- Passes a gearmotor's torque to a plastic pinion: 0.34 N m at peak, in both directions.
- Datum: the motor's mounting face, distances along the shaft.
- Shaft: 4 mm, with a flat 1.5 from its centre. A circlip ends at 3.2 and the shaft at 12.
- The motor's plate surrounds the shaft with a 7.2 mm hole down to 4.2.
- Pinions start at 4.6. Both kinds have a hexagonal pocket: one 10.96 across flats and 6.4 deep, to be held tight; the other 11.25 across and 6.6 deep, to float. Each pocket flat has a relief 3.4 wide and 0.4 deep at its middle. A hole 5 wide and 2 deep in each pocket's floor takes the shaft's end.
- The pinion must come off without disturbing the motor.
- Motor warmth; dry, dusty rooms.
- 80 a year, two in each wheel module.

A plastic bore on this shaft would take the whole torque on the edge of a flat 2.6 mm wide, at about 80 MPa. The hub moves the load out to six faces 11 mm across, where the plastic of a tight pocket sees about 3 MPa.

Hexagon bar in C360 brass already has those faces. The hub is turned from it nose first and parted off; then the bore is reamed to 4.02 mm. At 11.0 across flats it is 0.04 tight in one pocket and 0.25 loose in the other, so one hub serves both pinions. Drawn bar may be up to 0.11 under its size, though, and the hub would then be 0.07 loose in the tight pocket. So the bar is measured before it is cut, and only bar of 10.98 to 11.00 is used.

An M3 set screw, halfway up the 6.4 mm hexagon, presses on the shaft's flat. A 4 mm long screw ends flush with the hub's face, and the pocket's relief clears it. No hole has to pass through the pinion's teeth.

The 6 mm nose is 1.4 long. It reaches into the plate's hole and stops on the circlip, which sets the height without measuring. Chamfers at the lower corners lead the pinion on.

The part in build123d (millimetres):

```python
"""Pinion hub. Takes the motor's torque by a set screw on the shaft's flat (on +x), and gives it to the pinion by its hexagon; its nose stops on the circlip.
z = 0 is the hub's lower end, 11 from the motor's face, and z rises toward the motor."""

from math import cos, radians
from build123d import *

UP = (Align.CENTER, Align.CENTER, Align.MIN)
HOUSING_Z = 23.4
HOUSING_H = 8.4
ARC_Z = HOUSING_Z + HOUSING_H
ARC_H = 9.4
PLATE_Z = ARC_Z + ARC_H
PLATE_T = 3
PLATE_TOP = PLATE_Z + PLATE_T
MOTOR_BOSS_H = 2.5
THRUST_T = 0.3
CLIP_DROP = MOTOR_BOSS_H + 2 * THRUST_T + 0.1  # from the motor's face to the circlip's underside
MOTOR_PAD_T = 1.2
PINION_TOP = PLATE_Z - MOTOR_PAD_T - 0.4
HEX_AF, HEX_H, HEX_BORE, HEX_NOSE_D, HEX_CHAMFER = 11, 6.4, 4.02, 6, 0.3  # the brass hub in each pinion
HEX_Z = PINION_TOP - HEX_H
PINION_GRUB_D = 3
HEX_NOSE_H, PINION_GRUB_Z = PLATE_TOP - CLIP_DROP - PINION_TOP, HEX_Z + HEX_H / 2


def turned(profile):
    """A solid of revolution about Z, from (radius, height) corners."""
    with BuildPart() as body:
        with BuildSketch(Plane.XZ):
            Polygon(*profile, align=None)
        revolve(axis=Axis.Z)
    return body.part


top, r, c, corner = HEX_H + HEX_NOSE_H, HEX_BORE / 2, HEX_CHAMFER, HEX_AF / 2 / cos(radians(30))
lead = corner + c - HEX_AF / 2
with BuildPart() as hub:
    with BuildSketch():
        RegularPolygon(HEX_AF / 2, 6, major_radius=False, rotation=30)
    extrude(amount=top)
    add(turned([(r, 0), (corner - lead, 0), (corner + c, lead + c), (corner + c, HEX_H), (HEX_NOSE_D / 2, HEX_H), (HEX_NOSE_D / 2, top), (r + c, top), (r, top - c)]), mode=Mode.INTERSECT)
    with Locations(Location((0, 0, PINION_GRUB_Z - HEX_Z), (0, 90, 0))):
        Cylinder(PINION_GRUB_D / 2, HEX_AF, align=UP, mode=Mode.SUBTRACT)

result = hub.part
```
